Each sprung wheel of a small robot has a coil with a foam buffer inside it. The same part is wanted at both ends, to centre the two.

- Coil: 38 mm outside, 30 inside, 104 long at ride height, 116 free.
- Buffer: 26 mm outside, bore 10.4, 94 long at ride height.
- The faces that the two parts stand on are 110 mm apart at ride height, 75 at full bump and 120 at full droop. Each has an 8 mm hole on the coil's axis, at least 10 deep.
- One of these faces is a bar only 20 mm wide, so the coil overhangs it.
- Full bump: 376 N from the coil, 350 N from the buffer.
- Road spray. 80 a year.

All the features are round and on one axis, so it is turned from 6061 bar, from both ends.

The lengths follow from the gaps. Of 110 mm the coil takes 104, which leaves a 3 mm flange at each end. The buffer is 10 mm shorter than the coil, so a 5 mm spigot lifts it. The spigot is 29.5 mm across and centres the coil with 0.25 mm all round. A 10 mm pin, 12 long, does the same for the buffer. At full bump the two pins still stand 35 mm apart. At full droop the buffer has 10 mm of slack between the spigots, and the pin still reaches 2 mm into it.

The flange is as wide as the coil, 38 mm, and must carry it beyond the narrow bar. About 113 N act there on each side, 4.6 mm out, which is only 11 MPa in the flange alone.

A peg 6 mm long is bonded into the 8 mm hole with 0.02 mm of play. It only locates, since the spring always presses the seat home: at full droop the coil is 114 mm long, still 2 mm under its free length, and gives 16 N.

The model, in CadQuery:

```python
"""Spring seat. Its spigot centres the coil, and its pin the cellular buffer."""

import cadquery as cq

LEAD = 0.5  # lead-in chamfers
BOND = 0.02
SPRING_D = 38
SEAT_FLANGE, SEAT_SPIGOT, SEAT_PIN, SEAT_PEG = 3, (29.5, 5), (10, 12), (8, 6)


def turned(points):
    """Revolves an outline of (radius, z) about z."""
    return cq.Workplane("XZ").polyline(points).close().revolve(360, (0, 0), (0, 1))


SEAT_FACE, PEG_R = SEAT_FLANGE + SEAT_SPIGOT[1], (SEAT_PEG[0] - BOND) / 2
SEAT_END = SEAT_FACE + SEAT_PIN[1]
SEAT_OUT = [
    (PEG_R - LEAD, -SEAT_PEG[1]),
    (PEG_R, LEAD - SEAT_PEG[1]),
    (PEG_R, 0),
    (SPRING_D / 2, 0),
    (SPRING_D / 2, SEAT_FLANGE),
    (SEAT_SPIGOT[0] / 2, SEAT_FLANGE),
    (SEAT_SPIGOT[0] / 2, SEAT_FACE - LEAD),
    (SEAT_SPIGOT[0] / 2 - LEAD, SEAT_FACE),
    (SEAT_PIN[0] / 2, SEAT_FACE),
    (SEAT_PIN[0] / 2, SEAT_END - 1),
    (SEAT_PIN[0] / 2 - 1, SEAT_END),
]

plug = turned([(0, -SEAT_PEG[1]), *SEAT_OUT, (0, SEAT_END)])

result = plug
```
